Please design the front half of a phone stabiliser's handle; a rear half, still to be drawn, closes it. We need 100,000 a year. Datum: the flat sole on the tripod nut's axis, z up, x toward the thumb.

- Motor on top: axis through x -11.3, z 135, leaning 15° toward the thumb. Flange 28 mm, pilot 13.5 x 2 mm, three M1.6 threads at radius 11.5 mm (60°, 180°, 300° from x), 2 mm dowel hole at the same radius, 0°, 5 mm plug at radius 10.7 mm, 152°. Its screws also hold its round board, 33 x 0.8 mm, under the seat; the board has a 4.2 mm notch centred at radius 17.3 mm, 180°.
- Turning arm over the motor: it needs a stop lug on top of the head, toward the thumb, 17.3 to 19.4 mm from the motor's axis, 5.5 mm wide and 2.4 mm high. Folded, the arm is locked by a tab at the back of the head, 3 mm wide and 4.3 mm high, reaching 24.5 mm from that axis.
- Circuit board 26 mm wide, z 36 to 121.5, front face at x 9; six 1.7 mm screws at y ±10.3, z 56, 89.5 and 118.5; a 5.4 mm hole at y 0, z 87.6 lets a screw boss through.
- Cell 18.6 x 68 mm, axis at x -4, from z 16.
- Joystick at z 110.5; two 7 mm keys at z 95, y ±4.6; 1.7 mm lamp at z 99.6; two 6.8 mm keys on the -y side at x 6.2, z 97.5 and 112; Micro USB on the +y side at x 6.7, z 70.
- Tripod nut on the z axis, 6 mm high from z 0.4: an 11.1 mm hexagon over a round nose 9 x 1.5 mm.

The motor puts up to 0.5 N m of bending into the handle. Dry use, held in the hand.

The motor's seat decides where the handle divides. If the seam crossed it, two mouldings would set the axis. So the seam runs up the middle to z 110, then back and round under the head, and this shell keeps the whole collar.

ABS, injection moulded, with 1.8 mm walls; along the lips the sides are 3.2 mm thick. Over about 3.5 mm, ABS cools slowly and sinks. A bore that only just cleared the motor's board would leave the collar's sides about 4 mm thick, so it is 1.1 mm wider on each side and leaves 3 mm. The side keys' seat would also be about 4 mm thick at its top, so it ends 1 mm past the upper key's hole, above and behind, and only a narrow rim is left there. The collar's two shoulders ahead of the board stay about 5 mm thick where side and deck meet: slides from below and behind can't reach them, and a pocket from above would show. The mould is gated on the deck, under the turning arm, to pack them well, but they may still sink a little.

With holes no deeper than their screws need, the bosses would sink the front face: beyond them the two for the rear half's screws would be solid and nearly 5 mm across, the six for the board about 4 mm. So all eight holes run on to within about 3 mm of the outside. The core pins of the first two are slender, 1.8 mm thick and up to 18.6 mm long. The melt runs along them, which spares them, but they are made as inserts that can be replaced. The motor stands in a recess 1.4 mm deep on a 1.4 mm web. The web leans 15° to the slides that form it from above and below, so its holes flare toward both faces; a straight hole along the motor's axis would lock the slide.

Six bosses carry the board. Lips reaching 2.5 mm past the seam locate the rear half, and two screw bosses at z 9.7 and 87.6 hold it. The tripod nut lies by its flats in a ribbed cage, tied to the side walls by a rib, since the tripod's tightening torque ends there.

CAD program (CadQuery, mm):

```python
"""Front shell."""

import math
import cadquery as cq

PAN_AT, PAN_LEAN = (-11.3, 135), 15  # middle of the grip's deck (x, z over the grip's underside)
ARM_KINK = 16
DRAFT = 0.7
GLUE = 0.06  # play of the motor's dowel
SHELL_SCREW = (2.2, 6.5, 4.2, 1.8)
PILOT_D = 1.4
BOSS_D = 3.8
STATOR_PASS = 1.9
STATOR_HOLES = [(11.5, a) for a in (60, 180, 300)]
STATOR_DOWEL = (11.5, 0)
DOWEL_D = 2
DOWEL_HEIGHT = 1
LEAD_HOLE = (10.7, 152)
LEAD_HOLE_D = 5
FLANGE_D = 28
FLANGE_BACK = 11.9
SPIGOT_D = 13.5
WEB = 1.4
LEAD_IN = 0.3
JOINT_BOARD_NOTCH = 4.2
THIN_BOARD = 0.8
DRUM_SCREW_R = 17.3  # from the motor's axis to the peg that clocks its board
GRIP_WALL, GRIP_RIB, DECK_EDGE, HEEL_EDGE = 1.8, 1.2, 0.8, 1.5
GRIP_ROWS = [  # height, back, front, half width, x of the widest line, fullness at back and front, narrowing of the nose
    (0, -19, 20.3, 17.5, 0, 2.4, 3, 0),
    (30, -19.5, 20.6, 17.5, 0, 2.4, 3, 0),
    (95, -19.5, 20.6, 17.5, 0, 2.4, 3, 0),
    (105, -19.5, 20.7, 17.5, 0, 2.4, 3, 0),
    (110, -20.8, 20.8, 17.7, -1, 2.3, 3.1, 0.01),
    (115, -24.6, 21, 18.8, -5, 2.2, 3.5, 0.07),
    (121, -28.9, 21.3, 20.3, -10.5, 2, 4.2, 0.14),
    (128, -31, 21.5, 21.2, -11.8, 2, 4.5, 0.18),
    (143, -32, 21.7, 21.4, -11.4, 2, 4.5, 0.18)]
GRIP_LEVELS = (-1, 11, 23, 35, 47, 59, 70, 80, 88, 95, 100, 104, 107, 110, 113, 116, 119, 122, 126, 131, 137, 143)
SEAM_KNEE, SEAM_STEP, COLLAR = 110, (-12, 122.5), 9  # the seam runs up, back, and round under the collar
COLLAR_BORE, COLLAR_X, PAN_SINK = (16.8, 18.1), -12.4, 1.4  # half axes, which leave the collar's sides 3 mm thick, and middle; the pan motor's seat under the deck
CEILING = [(30, 125.5), (19.4, 125.5), (18.5, 127), (16, 128.4), (11.5, 129.6), (6, 130.2)]  # y, z of the room under the collar
PANEL_Z, PANEL, PANEL_FOOT, PANEL_FACE, PANEL_SLOPE = 105.5, (25, 40, 9), 16, 22.3, 15
STICK_Z = 110.5
DISH, DISH_CORNER, DISH_DEPTH, DISH_HOLE = 18.2, 6.5, 2, 8
KEY_Z = 95
KEY_Y = 4.6
KEY_D = 7
ZOOM_X = 6.2
ZOOM_Z = (97.5, 112)
ZOOM_D = 6.8
ZOOM_SEAT = 14.8
KEY_PLAY = 0.15
LAMP_Z, LAMP_D, LAMP_BODY = 99.6, 1.7, 3
TAB, TAB_TOP = (24.5, 3, 4.3), 0.5  # storage tab at the back of the head: reach, width, height; under the deck
PAN_LUG = (17.3, 19.4, 5.5, 2.4)
BOARD_X = 8
BOARD_THICK = 1
BOARD_SCREWS = [(y, z, depth) for z, depth in ((56, 6.4), (89.5, 6.4), (118.5, 7.8)) for y in (-10.3, 10.3)]  # the holes end 3 mm from the outside, against sink marks
USB_Z, USB_MOUTH, USB_WINDOW = 70, 13.8, (8.7, 11.5, 2)  # Micro USB type B, with room for the plug's body
SHELL_SCREWS = (9.7, 87.6)
SHELL_PILOTS = (17.4, 18.6)  # x at which their holes end, near the front face, against sink marks
SHELL_BOSS = 4.5
CELL_D = 18.6
CELL_AT = (-4, 16)
CRADLE_D, CRADLE_EASE = 19, 0.6  # foam on the board's back presses the cell into cradles in the rear half; the one in this half stands off
CRADLE_Z = (24, 40, 56, 72)
LIP_Z, LIP_Y, LIP_REACH = (17, 88), (14.3, 15.55), 2.5
SOCKET_HEX, SOCKET_NOSE, SOCKET_HEIGHT = 11.112, 9, 6
SOCKET_SEAT, SOCKET_SINK = 1.9, 0.4  # the nose ends short of the sole, so that the tripod clamps the floor under the hexagon
PAN_R = 21.4
USB = (7.5, 5, 2.6)


def sin(angle):
    return math.sin(math.radians(angle))


def cos(angle):
    return math.cos(math.radians(angle))


def tan(angle):
    return math.tan(math.radians(angle))


def polar(radius, angle):
    return radius * cos(angle), radius * sin(angle)


def xz(frame, x, z):
    """A point of a frame that is turned about Y, in the frame round it."""
    spot = (frame * cq.Location((x, 0, z))).toTuple()[0]
    return spot[0], spot[2]


def crossing(point, angle, z):
    """Where the line through point, rising at angle, reaches the height z."""
    return point[0] + (z - point[1]) / tan(angle), z


HEAD = cq.Location((PAN_AT[0], 0, PAN_AT[1]), (0, 1, 0), PAN_LEAN)  # the deck, in the grip
TO_FRONT = cq.Location(cq.Plane.named("YZ"))  # Z toward the control face, Y up
TO_KNOB = cq.Location(cq.Plane.named("XZ"))
DRUM_DRAFT = ARM_KINK + 1  # taper of the motor's dowel, 2° more than the web leans


def put(body, *places):
    """Copies of a body, one at each place."""
    return cq.Workplane().newObject([body.val().moved(place) for place in places])


def slab(points, half=40):
    """A side view (x, z), drawn out to both sides."""
    return cq.Workplane("XZ", origin=(0, half, 0)).polyline(points).close().extrude(2 * half)


def peg(d, z0, z1, lean=0.0):
    """A round boss or hole along Z: d across at z0, narrowing toward z1."""
    r = d / 2
    (low, r_low), (high, r_high) = sorted([(z0, r), (z1, r - abs(z1 - z0) * tan(lean))])
    return (
        cq.Workplane("XZ")
        .polyline([(0, low), (r_low, low), (r_high, high), (0, high)])
        .close()
        .revolve(360, (0, 0, 0), (0, 1, 0))
    )


def pad(width, length, z0, z1, corner=0.0, lean=0.0):
    """A rectangular boss or pocket along Z: width x length at z0, narrowing toward z1."""
    sections = []
    for z in sorted((z0, z1)):
        inset = abs(z - z0) * tan(lean)
        section = cq.Sketch().rect(width - 2 * inset, length - 2 * inset)
        if corner:
            section = section.vertices().fillet(corner - inset).reset()
        sections.append(section.moved(cq.Location((0, 0, z))))
    return cq.Workplane().placeSketch(*sections).loft(ruled=True)


def web_holes(rotor_z, flare):
    """The openings of a web that carries a motor: pilot, screws and phase socket."""
    waist = -FLANGE_BACK - LEAD_IN
    holes = cq.Workplane()
    for d, places in ((SPIGOT_D + 0.1, [(0, 0)]), (STATOR_PASS, STATOR_HOLES), (LEAD_HOLE_D + 0.2, [LEAD_HOLE])):
        # a leaning web's holes open to both sides
        hole = peg(d, waist, -FLANGE_BACK - WEB, -flare).union(peg(d, waist, -FLANGE_BACK, -flare))
        holes = holes.union(put(hole, *[cq.Location((*polar(*p), rotor_z)) for p in places]))
    return holes


def dowel(place, z, way):
    """A moulded peg that clocks the motor; it tapers enough for the leaning web."""
    return put(peg(DOWEL_D - GLUE, 0, way * DOWEL_HEIGHT, DRUM_DRAFT), cq.Location((*polar(*place), z)))


def pilot(z0, z1):
    return peg(PILOT_D, z0, z1, DRAFT - 0.1)


def screw_boss(z0, z1, depth):
    """A boss for the small screw, with its mouth at z0 and its root toward z1; depth is its hole's."""
    way = math.copysign(1, z1 - z0)
    return peg(BOSS_D, z0, z1, -DRAFT).cut(pilot(z0, z0 + way * depth))


def grip_row(z):
    """The grip's sizes at any height, on curves that pass through the rows without overshoot."""
    rates = [[(v - u) / (b[0] - a[0]) for u, v in zip(a, b)] for a, b in zip(GRIP_ROWS, GRIP_ROWS[1:])]
    slopes = [rates[0], *([2 * p * q / (p + q) if p * q > 0 else 0 for p, q in zip(a, b)] for a, b in zip(rates, rates[1:])), rates[-1]]
    k = max(i for i in range(len(rates)) if i == 0 or GRIP_ROWS[i][0] <= z)
    step = GRIP_ROWS[k + 1][0] - GRIP_ROWS[k][0]
    t = (z - GRIP_ROWS[k][0]) / step
    return [(1 + 2 * t) * (1 - t) ** 2 * a + t * (1 - t) ** 2 * step * p + t * t * (3 - 2 * t) * b + t * t * (t - 1) * step * q
            for a, b, p, q in zip(GRIP_ROWS[k], GRIP_ROWS[k + 1], slopes[k], slopes[k + 1])]


def grip_section(z, wall):
    _, back, front, half, mid, n_back, n_front, pinch = grip_row(z)
    lean = [math.hypot(1, b - a) for a, b in zip(grip_row(z - 0.5), grip_row(z + 0.5))]
    points = []
    for angle in range(-180, 180, 15):
        reach, n = (front - wall - mid, n_front) if cos(angle) > 0 else (mid - back - wall * lean[1], n_back)
        u, v = polar((abs(cos(angle)) ** n + abs(sin(angle)) ** n) ** (-1 / n), angle)
        nose = max(u, 0)
        points.append(cq.Vector(mid + reach * u, (half - wall * lean[3]) * v * (1 - pinch * nose * nose * (3 - 2 * nose)), z))
    return cq.Wire.assembleEdges([cq.Edge.makeSpline(points, periodic=True, parameters=list(range(len(points) + 1)))])


def grip_body(wall=0.0):
    """The grip's outside, on a flat sole; with wall, the room in it."""
    rise, deck = 50 * tan(DRAFT) if wall else 0, wall / GRIP_WALL * (PAN_SINK + WEB)
    body = cq.Workplane(obj=cq.Solid.makeLoft([grip_section(z, wall) for z in GRIP_LEVELS])).intersect(
        slab([(-50, wall + rise), (0, wall), (50, wall + rise), xz(HEAD, 60, -deck), xz(HEAD, -40, -deck)])
    )
    if not wall:
        body = body.faces(">Z").edges().fillet(DECK_EDGE)
        body = body.faces("<Z").edges().fillet(HEEL_EDGE)
    return body


def behind_seam():
    step = crossing(xz(HEAD, 0, -COLLAR), -PAN_LEAN, 0)
    return slab([(0, -30), (0, SEAM_KNEE), SEAM_STEP, (SEAM_STEP[0], (step[0] - SEAM_STEP[0]) * tan(PAN_LEAN)), xz(HEAD, -60, -COLLAR), (-75, -30)], 60)


def under_deck(foot):
    """What lies under the deck and behind the seam's plane."""
    x0, z0 = xz(HEAD, 0, -PAN_SINK - WEB)
    return slab([(-40, foot), (-0.5, foot), *((x, z0 - (x - x0) * tan(PAN_LEAN)) for x in (-0.5, -40))])


def collar_bore():
    """The room for the pan motor's board, open toward the foot of the grip."""
    top, deep = PAN_AT[1] + 4, 18
    grow = deep * tan(DRAFT - 0.1)
    return (
        cq.Workplane(origin=(COLLAR_X, 0, top - deep))
        .ellipse(*[r + grow for r in COLLAR_BORE])
        .workplane(offset=deep)
        .ellipse(*COLLAR_BORE)
        .loft()
        .intersect(under_deck(0))
    )


def head_ceiling():
    """What the front shell's core can reach under the collar."""
    arch = [(CEILING[0][0], -20), *CEILING]
    arch += [(-y, z) for y, z in arch[::-1]]
    return (
        cq.Workplane("YZ", origin=(31, 0, 0))
        .polyline(arch)
        .close()
        .offset2D(-62 * tan(DRAFT - 0.1), "intersection")
        .workplane(offset=-62)
        .polyline(arch)
        .close()
        .loft(ruled=True)
    )


def nut_cage():
    """The block that holds the tripod nut by its flats, from the seam toward +Z."""
    top = SOCKET_SINK + SOCKET_HEIGHT
    # braces it to the wall against the tripod's torque
    brace = pad(2 * GRIP_ROWS[0][3], GRIP_RIB, 0, 25, lean=-DRAFT).translate((0, top - GRIP_RIB / 2, 0))
    block = pad(SOCKET_HEX + 0.2 + 2 * GRIP_RIB, top + GRIP_RIB + 0.2, 0, 25, lean=-DRAFT)
    return brace.union(block.translate((0, (top + GRIP_RIB) / 2, 0)))


def nut_pocket():
    """The room in the cage; the hexagon lies flat on its floor."""
    top = SOCKET_SINK + SOCKET_HEIGHT + 0.1
    above = cq.Workplane(origin=(0, SOCKET_SEAT, 0)).box(20, 20, 30, centered=(True, False, False))
    return pad(SOCKET_HEX + 0.2, 2 * top, 0, 25, lean=DRAFT).intersect(above)


def cradle(z, start, end, ease=0.0):
    """A rib across a shell, hollowed for the cell."""
    tip = GRIP_RIB / 2
    root = tip + abs(end - start) * tan(DRAFT)
    rib = slab([(start, z - tip), (end, z - root), (end, z + root), (start, z + tip)])
    return rib.cut(peg(CRADLE_D, 0, 100).translate((CELL_AT[0] + (CRADLE_D - CELL_D) / 2 + ease, 0, 0)))


def dish(grow, z0, z1, lean=0.0):
    """The joystick's hollow, a square with wide corners."""
    hollow = pad(DISH + 2 * grow, DISH + 2 * grow, z0, z1, DISH_CORNER + grow, lean)
    return put(hollow, cq.Location((0, 0, STICK_Z)) * TO_FRONT)


def storage_tab():
    (reach, wide, high), root = TAB, PAN_R - 3
    flare = wide / 2 + (reach - root) * tan(DRAFT)
    tip = (high * tan(PAN_LEAN) - reach, -TAB_TOP - high)
    side = (
        slab([(0, -TAB_TOP), (-reach, -TAB_TOP), tip, (0, -TAB_TOP - high)])
        .edges(cq.selectors.NearestToPointSelector((tip[0], 0, tip[1])))
        .fillet(0.4)
    )
    tab = (
        cq.Workplane(origin=(0, 0, -TAB_TOP - high))
        .polyline([(-root, -flare), (-root, flare), (-reach, wide / 2), (-reach, -wide / 2)])
        .close()
        .extrude(high)
        .intersect(side)
    )
    return put(tab, HEAD)


def panel(inset, foot):
    width, height, corner = (v - k * inset for v, k in zip(PANEL, (2, 2, 1)))
    body = put(pad(width, height, foot, PANEL_FACE - inset, corner, PANEL_SLOPE), cq.Location((0, 0, PANEL_Z)) * TO_FRONT)
    if not inset:
        body = body.faces(">X").edges().fillet(1)
    return body


def front_openings():
    """Joystick dish, key holes and lamp hole in the control face."""
    floor = PANEL_FACE - DISH_DEPTH
    return (
        dish(0.1, PANEL_FACE + 1, floor, 3)
        .union(put(peg(DISH_HOLE, floor - 2, floor + 1), cq.Location((0, 0, STICK_Z)) * TO_FRONT))
        .union(put(peg(KEY_D + 2 * KEY_PLAY, floor - 1, PANEL_FACE + 1), *[cq.Location((0, y, KEY_Z)) * TO_FRONT for y in (-KEY_Y, KEY_Y)]))
        .union(put(peg(LAMP_D, floor - 2, PANEL_FACE + 1), cq.Location((0, 0, LAMP_Z)) * TO_FRONT))
    )


def zoom_holes(reach=25):
    return put(peg(ZOOM_D + 2 * KEY_PLAY, ZOOM_SEAT - 0.3, reach, -DRAFT), *[cq.Location((ZOOM_X, 0, z)) * TO_KNOB for z in ZOOM_Z])


def usb_window(reach=25):
    window = pad(*USB_WINDOW[:2], 0.3 - USB_MOUTH, -reach, USB_WINDOW[2], -1)
    return put(window, cq.Location((BOARD_X - USB[2] / 2, 0, USB_Z)) * TO_KNOB)


def make_front_shell():
    back = PANEL_FACE - DISH_DEPTH - WEB
    (lip_in, lip_out), (lug_in, lug_out, lug_wide, lug_high) = LIP_Y, PAN_LUG

    inside = grip_body(GRIP_WALL)
    room = (
        inside.intersect(head_ceiling())
        .union(panel(GRIP_WALL, PANEL_FOOT))
        .cut(dish(1.3, back, PANEL_FACE, -3))
        .cut(put(peg(LAMP_BODY + 0.8, back, PANEL_FACE, -3), cq.Location((0, 0, LAMP_Z)) * TO_FRONT))
    )
    for y, z, depth in BOARD_SCREWS:
        room = room.cut(put(screw_boss(BOARD_X + BOARD_THICK, 25, depth), cq.Location((0, y, z)) * TO_FRONT))
    room = room.cut(put(nut_cage(), TO_FRONT))
    room = room.cut(put(peg(SHELL_BOSS, 0, 25, -DRAFT), *[cq.Location((0, 0, z)) * TO_FRONT for z in SHELL_SCREWS]))
    # ties the lower boss to the nut's cage
    room = room.cut(put(pad(SHELL_BOSS - 0.5, 2.4, 0, 25, lean=-DRAFT), cq.Location((0, 0, SHELL_SCREWS[0] - 1.5)) * TO_FRONT))
    room = room.union(put(nut_pocket(), TO_FRONT).intersect(inside))
    room = room.cut(cradle(CRADLE_Z[0], 1, 25, CRADLE_EASE))
    # flat seat for the zoom keys; it ends 1 mm past their holes, so that no thick corner is left
    seat = pad(10, ZOOM_Z[1] - ZOOM_Z[0] + 9.2, 1.6, 15, lean=-0.5)
    room = room.cut(put(seat, cq.Location((0, -ZOOM_SEAT - 5, sum(ZOOM_Z) / 2)) * TO_FRONT))

    lug = slab([(lug_in, 0), (lug_out, 0), (lug_out - lug_high * tan(PAN_LEAN + 1), lug_high), (lug_in, lug_high)], lug_wide / 2)
    shell = (
        grip_body()
        .union(panel(0, PANEL_FOOT))
        .union(storage_tab())
        .union(put(lug, HEAD))
        .cut(behind_seam())
        .cut(room)
    )
    for s in (-1, 1):  # lips that locate the rear shell
        lip = [(-LIP_REACH, lip_in + 0.05), (-LIP_REACH, lip_out - 0.1), (0, lip_out), (0, lip_out + 1), (8, lip_out + 0.6), (12.5, lip_in + 0.4), (12.5, lip_in - 0.15)]
        shell = shell.union(
            cq.Workplane(origin=(0, 0, LIP_Z[0])).polyline([(x, s * y) for x, y in lip]).close().extrude(LIP_Z[1] - LIP_Z[0])
        )
    shell = (
        shell.cut(collar_bore())
        .cut(put(peg(FLANGE_D + 0.3, -PAN_SINK, 0.5, -PAN_LEAN - 1), HEAD))
        .cut(put(web_holes(FLANGE_BACK - PAN_SINK, flare=PAN_LEAN + 1), HEAD))
        .union(put(dowel(STATOR_DOWEL, -PAN_SINK, 1), HEAD))
    )
    # clocks the board
    shell = shell.union(put(peg(JOINT_BOARD_NOTCH - 0.1, 0, -THIN_BOARD, PAN_LEAN + 1), HEAD * cq.Location((-DRUM_SCREW_R, 0, -PAN_SINK - WEB))))
    for z, end in zip(SHELL_SCREWS, SHELL_PILOTS):
        shell = shell.cut(put(peg(0.8 * SHELL_SCREW[0] + 0.05, 0, end, DRAFT - 0.1), cq.Location((0, 0, z)) * TO_FRONT))
    return (
        shell.cut(peg(SOCKET_NOSE + 0.2, -1, GRIP_WALL + 1))
        .cut(front_openings())
        .cut(zoom_holes())
        .cut(usb_window())
    )


result = make_front_shell()
```
